Lower half of a wind turbine's generator case, 4,000 a year, outdoors. Heights in mm from the stator's middle, angles from the leads.

- Stator: 134 across, -15 to 15, held against 30 N m. Coil heads: radius 47 to 63.5, down to -27; 300 W when charging. A thermal protector, 16 wide, sits against the lower head's inner side at 180°: radius 37 to 47, -25.75 to -18.75.
- Upper half: its face lies at +1. Four M5 screws come from below at radius 74, first at -14°. The gasket between is 2.5 thick, bore 137.4, squeezed 20%.
- Bearing 6204, 47 across, -20.5 to -6.5: slides in, carries 1.3 kN sideways and is pressed down.
- Magnet rotor: its rim, radius 34 to 42, reaches down to -16.5, the web within the rim to -5, and the 20 mm shaft to -24.5. It is lowered on a centre that comes up from below.
- Foot: 42.95 spigot, top at -42.5; four M6 screws on a 31 circle at 45°; 94 N m in storms.
- Leads: a 5.3 bundle from the coil heads down through the foot's middle.

Bearing, stator and foot must sit true to each other, so one A380 die casting holds all three, with its seats machined. It parts at the seam and is powder coated.

- The stator seat is 133.91 mm, a 0.09 mm press fit with retaining compound, as the seat widens when warm, and ends on a ledge 1 mm wide.
- A turned land, 137 mm outside, rises 2 mm to meet the upper half. Metal stops metal there, so the gasket is always squeezed to 2 mm.
- The bearing boss reaches up inside the rotor's rim, which keeps the drum low. Eight sloping ribs carry the 1.3 kN into the 4 mm floor. They end just short of the coil heads.
- Below the bearing a 41 mm well leaves it a 3 mm shoulder. The leads enter through a window 7 mm high and leave by a 19 mm hole, which also admits the centre.
- The foot's screws get 12 mm of thread, twice their diameter, in bosses beside that hole.

The model, in build123d:

```python
"""Lower housing."""

import math
from build123d import *

ON = (Align.CENTER, Align.CENTER, Align.MIN)
EDGE = 0.5
SEAM_GAP = 2  # the gasket shows in it
SEAM_LAND_D = 137
DRUM_D, DRUM_HALF, DRUM_WALL = 145, 33, 4
DRAFT_OUT, DRAFT_IN = 1, 2
LUGS, LUG_R, LUG_D, LUG_ANGLE = 4, 74, 11, -14
LUG_THREAD = 5
NOSE_D = 49.5
NOSE_UNDER = -44.5
CASE_RIBS, CASE_RIB_T, CASE_RIB_R, CASE_RIB_H = 8, 3, 46, 14
CAST_STOCK, CAST_RADIUS, SEAT_LEAD = 0.5, 1, 0.25
BEARING_D = 47
BEARING_W = 14
BEARING_BOSS_D = 55
LOWER_BEARING_Z = -20.5
WELL_D, WELL_HOLE_D = 41, 19  # under the lower bearing, where the leads come down
LEAD_WINDOW_D, LEAD_WINDOW_X, LEAD_WINDOW_H = 27, 16.5, 7  # a keyseat cutter's bite through the bearing boss
FLOOR = DRUM_HALF - DRUM_WALL
LEAD_WINDOW_Z = -FLOOR - 0.2
STATOR_D = 134
STACK = 30
STATOR_GRIP = 0.09
RING_PLAY = 0.02
CORE_SEAT_Z = LOWER_BEARING_Z + BEARING_W
NECK_D = 43
NECK_SPIGOT = 2
WELL_FLOOR = NOSE_UNDER + NECK_SPIGOT + DRUM_WALL
FOOT_SCREWS, FOOT_SCREW_R, FOOT_SCREW_ANGLE, FOOT_THREAD, FOOT_BOSS_D = 4, 15.5, 45, 6, 10.5  # up through the neck
CLEAR = {3: 3.2, 4: 4.5, 5: 5.5, 6: 6.6}  # clearance holes, ISO 273


def lean(height, angle):
    return height * math.tan(math.radians(angle))


def facing_down(z):
    return Plane((0, 0, z), x_dir=(1, 0, 0), z_dir=(0, 0, -1))


def profile(*points):
    """A half section of (r, z) points, to revolve about Z."""
    with BuildSketch(Plane.XZ) as half:
        Polygon(*points, align=None)
    return half.sketch


def ridges(solid):
    """The sharp outside edges of a core, which are the inside corners of its casting."""
    normals = {}
    for face in solid.faces():
        for edge in face.edges():
            normals.setdefault(edge, []).append(face.normal_at(edge @ 0.5))
    return ShapeList(edge for edge, (a, *b) in normals.items() if b and a.dot(b[0]) < 0.95 and a.cross(b[0]).dot(edge % 0.5) > 0)


def housing_room(boss_tip):
    """The ring-shaped room in a housing half, round the bearing boss and its ribs."""
    inside, start = STATOR_D / 2 - CAST_STOCK, BEARING_BOSS_D / 2 - 1
    with BuildPart() as room:
        revolve(profile((0, 0), (inside, 0), (inside - lean(FLOOR, DRAFT_IN), FLOOR), (BEARING_BOSS_D / 2 + lean(FLOOR - boss_tip, DRAFT_IN), FLOOR),
                        (BEARING_BOSS_D / 2, boss_tip), (0, boss_tip)), Axis.Z)
        with BuildPart(mode=Mode.PRIVATE) as brace:
            with BuildSketch(facing_down(FLOOR + 1)):
                with Locations((start, 0)):
                    Rectangle(CASE_RIB_R - start + 2, CASE_RIB_T + 1, align=(Align.MIN, Align.CENTER))
            extrude(amount=CASE_RIB_H + 1, taper=DRAFT_IN)
            with BuildSketch(Plane.XZ):
                Polygon((start, FLOOR - CASE_RIB_H), (CASE_RIB_R + 3, FLOOR - CASE_RIB_H), (CASE_RIB_R + 3, FLOOR + 0.5), (CASE_RIB_R, FLOOR + 0.5), align=None)
            extrude(amount=CASE_RIB_T, both=True, mode=Mode.SUBTRACT)
        with PolarLocations(0, CASE_RIBS, 180 / CASE_RIBS):
            add(brace.part, mode=Mode.SUBTRACT)
        fillet(ridges(room.part).filter_by(lambda e: e.center().Z > FLOOR - CASE_RIB_H), CAST_RADIUS)
    return room.part


def drum_outline(inset=0):
    """The drum with its screw lugs, at the seam."""
    r = DRUM_D / 2 - inset
    with BuildSketch() as outline:
        Circle(r)
        with PolarLocations(LUG_R, LUGS, LUG_ANGLE):
            Circle(LUG_D / 2 - inset)
        fillet([v for v in outline.vertices() if abs(math.hypot(v.X, v.Y) - r) < 0.01 and abs(v.Y) > 0.01], 3 + inset)
    return outline.sketch


def housing_half(nose, boss_tip):
    """What both die castings share, closed side up: drum, screw lugs, nose and room."""
    rim, outline = SEAM_GAP / 2, drum_outline()
    with BuildPart() as half:
        with BuildSketch(Plane.XY.offset(rim)):
            add(outline)
        extrude(amount=DRUM_HALF - rim, taper=DRAFT_OUT)
        fillet(half.faces().sort_by(Axis.Z)[-1].edges(), 1.2)
        with Locations((0, 0, DRUM_HALF)):
            Cone(NOSE_D / 2 + lean(nose - DRUM_HALF, DRAFT_IN), NOSE_D / 2, nose - DRUM_HALF, align=ON)
        fillet(half.edges().filter_by(GeomType.CIRCLE).filter_by(lambda e: abs(e.radius - NOSE_D / 2) < 1 and abs(e.arc_center.Z - DRUM_HALF) < 0.01), 1.5)
        add(housing_room(boss_tip), mode=Mode.SUBTRACT)
    return half.part


def seat(d, mouth, end, lead=EDGE, island=0):
    """Half section of a bore from its mouth to its shoulder, with a lead-in; what lies within the island's radius stays."""
    way = math.copysign(1, end - mouth)
    return profile((island, mouth), (d / 2 + lead, mouth), (d / 2, mouth + 2 * lead * way), (d / 2, end), (island, end))


def lower_casting():
    """The lower half with its well, in which the leads come down between the bosses of the foot screws."""
    with BuildPart() as well:
        with Locations((0, 0, WELL_FLOOR)):
            Cone(WELL_D / 2 - lean(LOWER_BEARING_Z - WELL_FLOOR, DRAFT_IN), WELL_D / 2 + lean(BEARING_W, DRAFT_IN), CORE_SEAT_Z - WELL_FLOOR, align=ON)
            with PolarLocations(FOOT_SCREW_R, FOOT_SCREWS, FOOT_SCREW_ANGLE):
                Cone(FOOT_BOSS_D / 2 + 0.5, FOOT_BOSS_D / 2, -FLOOR - 1.5 - WELL_FLOOR, align=ON, mode=Mode.SUBTRACT)
        fillet(ridges(well.part).filter_by(lambda e: e.center().Z < -FLOOR), CAST_RADIUS / 2)
    with BuildPart() as casting:
        add(housing_half(-NOSE_UNDER, -CORE_SEAT_Z).mirror(Plane.XY))
        add(well.part, mode=Mode.SUBTRACT)
    return casting.part


def well_hole():
    """Cored from the nose, round the leads. Until the foot goes on, it lets through the centre that guides the magnet rotor."""
    with BuildPart() as pin:
        with Locations((0, 0, NOSE_UNDER)):
            Cone(WELL_HOLE_D / 2, WELL_HOLE_D / 2 - 0.5, WELL_FLOOR - NOSE_UNDER, align=ON)
    return pin.part


with BuildPart() as housing:
    add(lower_casting())
    add(well_hole(), mode=Mode.SUBTRACT)
    with BuildSketch():
        Circle(SEAM_LAND_D / 2)
        Circle(STATOR_D / 2 - CAST_STOCK, mode=Mode.SUBTRACT)
    extrude(amount=SEAM_GAP / 2, both=True)
    revolve(seat(STATOR_D - STATOR_GRIP, SEAM_GAP / 2, -STACK / 2, SEAT_LEAD, CASE_RIB_R), Axis.Z, mode=Mode.SUBTRACT)
    revolve(seat(BEARING_D + RING_PLAY, CORE_SEAT_Z, LOWER_BEARING_Z), Axis.Z, mode=Mode.SUBTRACT)  # 47 H7: weight and wave washer keep this ring on its shoulder
    revolve(seat(NECK_D, NOSE_UNDER, NOSE_UNDER + NECK_SPIGOT, SEAT_LEAD), Axis.Z, mode=Mode.SUBTRACT)
    with BuildSketch(Plane.XY.offset(LEAD_WINDOW_Z)):
        with Locations((LEAD_WINDOW_X / 2, 0)):
            SlotCenterToCenter(LEAD_WINDOW_X, LEAD_WINDOW_D)
    extrude(amount=LEAD_WINDOW_H, mode=Mode.SUBTRACT)
    with Locations((0, 0, NOSE_UNDER)), PolarLocations(FOOT_SCREW_R, FOOT_SCREWS, FOOT_SCREW_ANGLE):
        Cylinder(FOOT_THREAD / 2, -FLOOR - NOSE_UNDER, align=ON, mode=Mode.SUBTRACT)
    with PolarLocations(LUG_R, LUGS, LUG_ANGLE):
        Hole(CLEAR[LUG_THREAD] / 2)

result = housing.part
```
